- A tubular link in a robot arm's wrist. It joins one joint's drive to the next joint's housing.
- Datum: the mouth on the drive, z = 0; 0° is at the drive's 3 mm locating pin, which stands out 1.3 mm at z = 3.
- Drive: 111.9 mm spigot; with its front disc and screw heads the drive reaches z = 81. M3 threads every 30° at z = 28 and 40.
- Next housing: a 111.9 mm pilot whose end face lies at z = 95 and whose shoulder lies at z = 99. Twelve M4 threads on a 96 mm circle from 15°, and one 4 mm dowel at 180°. Cables pass its 86 mm bore.
- Launch fitting: strapped outside, four M4 screws at −139° and −47°, z = 60 and 82.
- Outside diameter matches the 120 mm joint housings, with nothing standing proud of it. The next housing's neck measures 118 mm at its shoulder.
- Torque 229 N m at peak.
- Six a year.

Two 111.9 mm spigots and a 120 mm outside leave a 4 mm wall, so this is a tube bored 112 mm, turned from 6061-T6 in two chuckings.

At the drive end 24 countersunk M3 screws lie flush. Each carries 229 / (24 × 0.056) = 170 N. A slot 6 mm deep finds the locating pin, so the link can go on only one way.

At the other end I put the joint inside: a flange 6 mm thick, bored 86 mm like the housing, with twelve M4 screws driven from within before the drive goes in. None of these heads shows outside. The flange's front face is the only seat. The rim round the pilot ends 0.2 mm short of the shoulder, because two faces could not both bear.

The launch fitting's M4 threads run through the wall.

The model, in OpenSCAD:

```openscad
// Wrist barrel. Its mouth on the drive lies at z = 18, so every z here is 18 mm more than in the brief.

$fn = 96;
TURNED_FN = 240;  // facets of the large turned faces
EPS = 0.01;

BARREL = 120;  // every joint housing
BORE = 112;
BAND = 18;  // seam band between the fixed and the turning housing
BARREL_L = 99;
CLEARANCE_M3 = 3.4;
CLEARANCE_M4 = 4.5;
SUNK_HEAD = 2.24;  // ISO 10642, times the thread
SINK = 0.2;  // countersunk heads lie this far under the surface
EDGE = 0.5;  // lead-in chamfers
RUN = 0.05;
SLIP = 0.02;
PAIR_ROWS = [46, 58];  // paired M3 screws into a drive's output housing
PAIR_STEP = 30;
WRIST_PILOT = 4;
WRIST_BORE = 86;
WRIST_FLANGE = 6;
WRIST_SEAM_GAP = 0.2;  // the wrist barrel bears on its flange alone
MOUNT_PCD = 96;
MOUNT_SCREWS = 12;
MOUNT_DOWEL = 4;
CLOCK_PIN = 3;
CLOCK_SLOT = 6;  // the drive's locating pin finds a slot inside the barrel
CLOCK_REACH = 2;
NOTCH_CORNER_R = 1.1;
SADDLE_SCREW_TURN = 46;
SADDLE_SCREW_GAP = 22;
WRIST_SADDLE_AT = [-93, 89];  // turn, z

WRIST_SEAM = BAND + BARREL_L;
WRIST_SEAT = WRIST_SEAM - WRIST_PILOT;
WRIST_RIM = WRIST_SEAM - WRIST_SEAM_GAP;
WRIST_BARREL = [
    [BORE, BAND, EDGE],
    [BARREL, BAND, 0.3],
    [BARREL, WRIST_RIM, EDGE],
    [BORE, WRIST_RIM, EDGE],
    [BORE, WRIST_SEAT, 0],
    [WRIST_BORE, WRIST_SEAT, EDGE],
    [WRIST_BORE, WRIST_SEAT - WRIST_FLANGE, EDGE],
    [BORE, WRIST_SEAT - WRIST_FLANGE, 0]
];

function turns(count, first = 0) = [for (k = [0 : count - 1]) first + 360 * k / count];

function corner(c) = [c[0] / 2, c[1]];

function toward(from, to, distance) = from + distance * (to - from) / norm(to - from);

// Places on the face at z, looking out of it.
module bolt_circle(diameter, count, z, first = 0) {
    for (a = turns(count, first))
        rotate([0, 0, a]) translate([diameter / 2, 0, z]) children();
}

// Places on a barrel, looking outward.
module radial(diameter, z, angles) {
    for (a = angles)
        rotate([0, 0, a]) translate([diameter / 2, 0, z]) rotate([0, 90, 0]) children();
}

module drill(d, depth) {
    translate([0, 0, -depth]) cylinder(d = d, h = depth + EPS);
}

// over: how far the metal may rise beside it.
module countersink(thread, clearance, depth, over = SINK) {
    head_r = SUNK_HEAD * thread / 2 + SINK + over;
    drill(clearance, depth);
    translate([0, 0, over - head_r]) cylinder(r1 = 0, r2 = head_r, h = head_r);
}

// A slot in the wall of a bore, open to the end at z = 0.
module notch(bore, reach, width, depth) {
    translate([bore / 2, 0, -EPS])
        linear_extrude(depth + EPS)
            offset(r = NOTCH_CORNER_R)
                square([2 * reach - 2 * NOTCH_CORNER_R, width - 2 * NOTCH_CORNER_R], center = true);
}

module clock_slot() {
    notch(BORE, CLOCK_REACH, CLOCK_PIN + RUN, CLOCK_SLOT);
}

// Half section of a turned piece from corners [diameter, z, chamfer].
module section(outline) {
    n = len(outline);
    polygon([
        for (i = [0 : n - 1])
            let (
                p = corner(outline[i]),
                before = corner(outline[(i + n - 1) % n]),
                after = corner(outline[(i + 1) % n]),
                edge = outline[i][2]
            )
            each (edge > 0 ? [toward(p, before, edge), toward(p, after, edge)] : [p])
    ]);
}

// The paired screws into the drive.
module pairs(diameter = BARREL) {
    for (z = PAIR_ROWS)
        radial(diameter, z, turns(360 / PAIR_STEP)) children();
}

// Frame of a launch fitting on its housing: x points away from the joint's axis.
module fitting(turn, z) {
    rotate([0, 0, turn]) translate([0, 0, z]) children();
}

module saddle_holes(diameter) {
    for (side = [-1, 1])
        radial(diameter, side * SADDLE_SCREW_GAP / 2, [-SADDLE_SCREW_TURN, SADDLE_SCREW_TURN]) children();
}

difference() {
    rotate_extrude($fn = TURNED_FN) section(WRIST_BARREL);

    translate([0, 0, BAND]) clock_slot();
    pairs() countersink(3, CLEARANCE_M3, 5);
    bolt_circle(MOUNT_PCD, MOUNT_SCREWS, WRIST_SEAT, first = 15) drill(CLEARANCE_M4, WRIST_FLANGE + EPS);
    bolt_circle(MOUNT_PCD, 1, WRIST_SEAT, first = 180) drill(MOUNT_DOWEL + SLIP, WRIST_FLANGE + EPS);
    fitting(WRIST_SADDLE_AT[0], WRIST_SADDLE_AT[1]) saddle_holes(BARREL) drill(4, 5);
}
```
